- Lower half of a drone's nose housing: keeps three circuit boards dry and carries cameras and aerials.
- Datum: middle plane (x to the left, looking forward); front face of the crossbeam behind it (y forward); that beam's underside (z up).
- Crossbeam: M4 from below at x ±44, y −13 and −37. Its front face closes the housing's back, with a 2 mm seal.
- Lid seam at z 96; front cover's joint at y 161. Both have 1 mm seals.
- Boards (size, centre): 100 x 70 at 46, 74; 82 x 48 on soft mounts at −52, 63; 64 x 36 at −67, 111. M3-size holes 4.5 mm from their edges.
- Underneath: cameras, M3 at ±18, 147 and ±26, 120; aerials, M8 at ±108, 66.
- Arm hinges need the room outside x ±118 behind a line that runs outward and 30° forward from the beam's face.
- A plugged harness, 14.5 mm thick, enters each side near z 53.
- A latch sensor's cable comes up through the floor on each side at ±136, 35, in a grommet for a 6 mm hole.
- Each cheek carries a cable guard, centred at ±162, 69, z 45, on two 2.9 mm screws 24 mm apart. Another 2.9 mm screw goes through it into a tab of the lid at ±168, 65, z 86.
- Sun, rain, hosing; 50,000 a year.

Sun and daily washing call for a weatherproof plastic, and the many bosses call for moulding, so this is ASA with 2.4 mm walls.

Two bulkheads run from the crossbeam out to the cheeks at 30°, which leaves the hinges their room. Each has a 24 mm slot that is open at the top. A harness with its plugs already on can then drop in with a rubber grommet, where a closed hole would have to pass the plugs. The slots' sides lean 3°, so the mould's two halves shut on each other there without a slide.

A tongue of the floor reaches under the crossbeam for its four screws. Twelve bosses lift the boards clear of the floor. At the front, a stepped lip guides the cover's seal. Two deep wells take screws up into the lid, and an 8 mm hole in the floor is for a venting membrane.

CAD program (FreeCAD, mm):

```python
"""Nose tub, drawn in the whole drone's frame: the nose points to -y, and the brief's datum lies at x = 0, y = -279, z = 424."""

import math
import FreeCAD as App
import Part
from FreeCAD import Vector

BOTH = (1, -1)
SHUT_OFF = 3  # the lean of an opening's edge, where a mould's halves shut on each other
RIB_ROOT = 0.6  # the radius at the foot of a moulded rib or boss


def slope(angle):
    return math.tan(math.radians(angle))


def polar(radius, angle, centre=(0, 0)):
    return centre[0] + radius * math.cos(math.radians(angle)), centre[1] + radius * math.sin(math.radians(angle))


def middle(edge):
    return edge.valueAt((edge.FirstParameter + edge.LastParameter) / 2)


def both_sides(shape):
    """The shape, and its mirror image on the other side of x = 0."""
    return [shape, shape.mirror(Vector(0, 0, 0), Vector(1, 0, 0))]


def flat_sided(one, other):
    """A solid between two polygons that have equally many corners."""
    rings = [one, other]
    for i in range(len(one)):
        rings.append([one[i - 1], one[i], other[i], other[i - 1]])
    faces = [Part.Face(Part.makePolygon([*ring, ring[0]])) for ring in rings]
    return Part.Solid(Part.Shell(faces))


BEAM_WEB = -279
BEAM_BOTTOM = 424
BOARD_LIFT = 7
DAMPED, DAMPER_T = "Avionics board", 2  # it rides on four soft grommets, for its inertial sensors
BOARD_SIZE = {"Spray board": (100, 70), "Avionics board": (82, 48), "Radio board": (64, 36)}
FLOOR_BOARDS = {"Spray board": (46, -353), "Avionics board": (-52, -342), "Radio board": (-67, -390)}


def board_screws(name):
    width, height = BOARD_SIZE[name]
    return [(x * (width / 2 - 4.5), y * (height / 2 - 4.5)) for x in BOTH for y in BOTH]


TUB_HOLES = [(44, -266), (44, -242)]
NOSE_WALL, NOSE_EDGE, NOSE_SEAM, NOSE_MOUTH = 2.4, 12, 520, -440
NOSE_FLOOR = BEAM_BOTTOM - NOSE_WALL
TUB_END, TUB_TONGUE, TUB_TONGUE_END = BEAM_WEB - 2, 74, -232
BULKHEAD_IN, BULKHEAD_X, BULKHEAD_SWEEP = 110.5, 116, 30  # the walls that run from the web to the cheeks, along the hinges
SEAL_T = 1
LIP_LENGTH = 5
LIP_T = 2
TUB_RIM = NOSE_SEAM - SEAL_T
ENTRY_AT, ENTRY_Z, ENTRY_HALF = 20, 477, 12  # the arm harness's slot: along the wall, height, half width
SENSOR_ENTRY, NOSE_VENT = (136, -314), (0, -300)  # in the floor
LOWER_STEREO_Y = -399
CAMERA_Y = -426
AERIAL_AT, POST_AT = (108, -345), (110, -421)
EAR_CENTRE, EAR_SCREWS, SEAM_SCREW = (95, -50), [(-12, 0), (12, 0)], (100, -8)


def on_bulkhead(along, inward=0.0):
    """A point in plan, along the right bulkhead's outer face from the web and inward from it."""
    return polar(inward, -90 - BULKHEAD_SWEEP, polar(along, -BULKHEAD_SWEEP, (BULKHEAD_X, TUB_END)))


def prism(corners, height, draft):
    """A counterclockwise outline at the seam, extruded down by height, which widens by draft."""
    grow = height * slope(draft)
    up = Vector(0, 0, 1)
    upper, lower = [], []
    for before, at, after in zip([corners[-1], *corners], corners, [*corners[1:], corners[0]]):
        a = Vector(at[0] - before[0], at[1] - before[1], 0).cross(up).normalize()
        b = Vector(after[0] - at[0], after[1] - at[1], 0).cross(up).normalize()
        upper.append(Vector(at[0], at[1], NOSE_SEAM))
        lower.append(Vector(at[0], at[1], NOSE_SEAM - height) + (a + b) * (grow / (1 + a.dot(b))))
    return flat_sided(upper, lower)


CHEEK = (138, NOSE_MOUTH, NOSE_SEAM)
CHEEK_WAY = (1, -0.2, -0.14)

# The nose's body lies NOSE_EDGE outside this core, which rounds its edges
core_floor = NOSE_FLOOR + NOSE_EDGE
core_side = [(-100, core_floor), (NOSE_MOUTH, core_floor), (NOSE_MOUTH - 30, core_floor + 3), (NOSE_MOUTH - 30, NOSE_SEAM), (-100, NOSE_SEAM)]
core_right = [Vector(CHEEK[0] + 0.2 * (y - CHEEK[1]) + 0.14 * (z - CHEEK[2]), y, z) for y, z in core_side]
core_left = [Vector(-p.x, p.y, p.z) for p in core_right]
NOSE_CORE = flat_sided(core_right, core_left)


def nose_body(inset=0.0):
    """The nose's rounded body; inset shrinks it evenly."""
    return NOSE_CORE.makeOffsetShape(NOSE_EDGE - inset, 0.0001, inter=True)


def mouth_y(z, ahead=0.0):
    """Where the leaning plane of the mouth, moved ahead, lies at height z."""
    return NOSE_MOUTH - (z - NOSE_SEAM) * slope(0.6) - ahead / math.cos(math.radians(0.6))


def mouth_slice(behind, ahead):
    """All that is below the seam, from behind the mouth to ahead of it."""
    low = 400
    corners = [(mouth_y(NOSE_SEAM, ahead), NOSE_SEAM), (mouth_y(low, ahead), low), (mouth_y(low, -behind), low), (mouth_y(NOSE_SEAM, -behind), NOSE_SEAM)]
    points = [Vector(-300, y, z) for y, z in corners]
    return Part.Face(Part.makePolygon([*points, points[0]])).extrude(Vector(600, 0, 0))


def step_edges(shape, behind, inset):
    """The edges of a step at the mouth that lie inset deep in the nose's body."""
    found = []
    for e in shape.Edges:
        p = middle(e)
        if abs(p.y - mouth_y(p.z, -behind)) < 0.01:
            if abs(NOSE_CORE.distToShape(Part.Vertex(p))[0] - (NOSE_EDGE - inset)) < 0.01:
                found.append(e)
    return found


# The outer body, with the notch for the web and the hinges
TUB_NOTCH = [(TUB_TONGUE, TUB_TONGUE_END), (TUB_TONGUE, TUB_END + 14), (TUB_TONGUE + 14, TUB_END), on_bulkhead(0), on_bulkhead(160), (260, -60)]
notch = prism([*TUB_NOTCH, *((-x, y) for x, y in TUB_NOTCH[::-1])], 110, 1)
tub = nose_body().common(mouth_slice(250, 0)).cut(notch)

# The bulkheads, which stay when the body is hollowed
wall = prism([
    (0, -250),
    (0, TUB_END - NOSE_WALL),
    on_bulkhead(NOSE_WALL * slope(BULKHEAD_SWEEP / 2), NOSE_WALL),
    on_bulkhead(160, NOSE_WALL),
    (260, -250),
], 110, 1)
opening = [
    Vector(x, -300, z)
    for x, z in [
        (-10, 525),
        (BULKHEAD_IN + (525 - NOSE_SEAM) * slope(SHUT_OFF), 525),
        (BULKHEAD_IN + (400 - NOSE_SEAM) * slope(SHUT_OFF), 400),
        (-10, 400),
    ]
]
wall = wall.cut(Part.Face(Part.makePolygon([*opening, opening[0]])).extrude(Vector(0, 100, 0)))
bulkheads = both_sides(wall)

# The walls, and the stepped lip round the mouth that the front cover's seal slides onto
cavity = nose_body(NOSE_WALL).common(mouth_slice(250, -LIP_T)).cut(bulkheads)
tub = tub.cut(cavity)
tub = tub.fuse(nose_body(NOSE_WALL + SEAL_T).common(mouth_slice(LIP_T / 2, LIP_LENGTH)))
tub = tub.cut(nose_body(NOSE_WALL + SEAL_T + LIP_T).common(mouth_slice(LIP_T + 1, LIP_LENGTH + 1))).removeSplitter()
tub = tub.makeFillet(SEAL_T / 2, step_edges(tub, 0, NOSE_WALL + SEAL_T))
tub = tub.makeFillet(NOSE_WALL / 2, step_edges(tub, LIP_T, NOSE_WALL))

tub = tub.cut(Part.makeBox(600, 400, 20, Vector(-300, -500, TUB_RIM)))

# The inside corners along the bulkheads
wall_faces = [f for b in bulkheads for f in b.Faces]
corners = []
for e in tub.Edges:
    p = middle(e)
    if p.z < TUB_RIM - 0.01 and (p.z < BEAM_BOTTOM + 0.01 or abs(p.x) > BULKHEAD_IN + 0.5):
        if any(f.distToShape(Part.Vertex(p))[0] < 0.01 for f in wall_faces):
            corners.append(e)
tub = tub.makeFillet(NOSE_WALL / 2, corners)


def entry_place(side):
    """In the middle of the bulkhead's wall: z points out toward the hinge, y up."""
    x, y = on_bulkhead(ENTRY_AT, NOSE_WALL / 2 + (NOSE_SEAM - ENTRY_Z) * slope(1))
    out_x, out_y = polar(1, 90 - BULKHEAD_SWEEP)
    out = Vector(side * out_x, out_y, -slope(1)).normalize()
    x_dir = Vector(0, 0, 1).cross(out).normalize()
    return App.Placement(Vector(side * x, y, ENTRY_Z), App.Rotation(x_dir, out.cross(x_dir), out, "ZXY"))


# The arm harness's slots
top = NOSE_SEAM - ENTRY_Z
mouth = ENTRY_HALF + (top + ENTRY_HALF) * slope(SHUT_OFF)
points = [Vector(x, y, -NOSE_WALL) for x, y in [(-ENTRY_HALF, -ENTRY_HALF), (ENTRY_HALF, -ENTRY_HALF), (mouth, top), (-mouth, top)]]
slot = Part.Face(Part.makePolygon([*points, points[0]])).extrude(Vector(0, 0, 2 * NOSE_WALL))
slot = slot.makeFillet(ENTRY_HALF - 0.5, [e for e in slot.Edges if e.CenterOfMass.y < -ENTRY_HALF + 0.01 and abs(e.CenterOfMass.x) > 1])
slots = [slot.transformed(entry_place(side).toMatrix(), True) for side in BOTH]

cuts = []

# The posts: screw wells that open downward
well_d, well_wall, well_hole, well_draft = 10, 2, 3.8, 2.5
foot = NOSE_FLOOR + NOSE_WALL / 2
height = NOSE_SEAM - foot
bodies = both_sides(Part.makeCone(well_d / 2 + well_wall + height * slope(well_draft), well_d / 2 + well_wall, height, Vector(*POST_AT, foot)))
depth = NOSE_SEAM - NOSE_FLOOR + 1
well_top = NOSE_SEAM - well_wall
well = Part.makeCone(well_d / 2 + depth * slope(well_draft), well_d / 2, depth, Vector(*POST_AT, well_top - depth))
well = well.makeFillet(0.5, [e for e in well.Edges if e.CenterOfMass.z > well_top - 0.01])
cuts += both_sides(well)
cuts += both_sides(Part.makeCylinder(well_hole / 2, well_wall + 2, Vector(*POST_AT, well_top - 1)))

# The boards' bosses, for thread-forming screws
screw = 2.9
for name, (board_x, board_y) in FLOOR_BOARDS.items():
    lift = BOARD_LIFT + (name == DAMPED)
    for x, y in board_screws(name):
        r = 2.3 * screw / 2
        length = lift + 0.5
        bodies.append(Part.makeCone(r + length * slope(1), r, length, Vector(board_x + x, board_y + y, BEAM_BOTTOM - 0.5)))
        r = 0.8 * screw / 2
        cuts.append(Part.makeCone(r - lift * slope(0.5), r, lift, Vector(board_x + x, board_y + y, BEAM_BOTTOM)))


def feet(shape):
    """The circles in which posts and bosses stand on the floor."""
    return [e for e in shape.Edges if len(e.Vertexes) == 1 and abs(e.CenterOfMass.z - BEAM_BOTTOM) < 0.001]


tub = tub.fuse(bodies).removeSplitter()
tub = tub.makeFillet(RIB_ROOT, [e for e in feet(tub) if e.Length < 30])
tub = tub.makeFillet(1.0, [e for e in feet(tub) if e.Length > 60])

# The holes in the floor
holes = [(*NOSE_VENT, 8), (0, LOWER_STEREO_Y, 12), (0, CAMERA_Y, 12)]
for s in BOTH:
    holes += [(s * SENSOR_ENTRY[0], SENSOR_ENTRY[1], 6), (s * AERIAL_AT[0], AERIAL_AT[1], 8.3)]
    holes += [(s * x, y, 4.5) for x, y in TUB_HOLES]
    holes += [(s * 26, LOWER_STEREO_Y, 3.4), (s * 18, CAMERA_Y, 3.4)]
for x, y, d in holes:
    cuts.append(Part.makeCylinder(d / 2, NOSE_WALL + 2, Vector(x, y, NOSE_FLOOR - 1)))

# The holes that are drilled in the cheeks after forming
ear_z = Vector(*CHEEK_WAY).normalize()
ear_x = Vector(0.2, 1, 0).normalize()
ear_y = ear_z.cross(ear_x)
ear_origin = Vector(*CHEEK) + ear_z * NOSE_EDGE
for x, y in [*((EAR_CENTRE[0] + x, EAR_CENTRE[1] + y) for x, y in EAR_SCREWS), SEAM_SCREW]:
    start = ear_origin + ear_x * x + ear_y * y
    cuts += both_sides(Part.makeCylinder(3.2 / 2, 4 + 1, start + ear_z, ear_z * -1))

for slot in slots:
    tub = tub.cut(slot)

result = tub.cut(cuts)
Part.show(result)
```
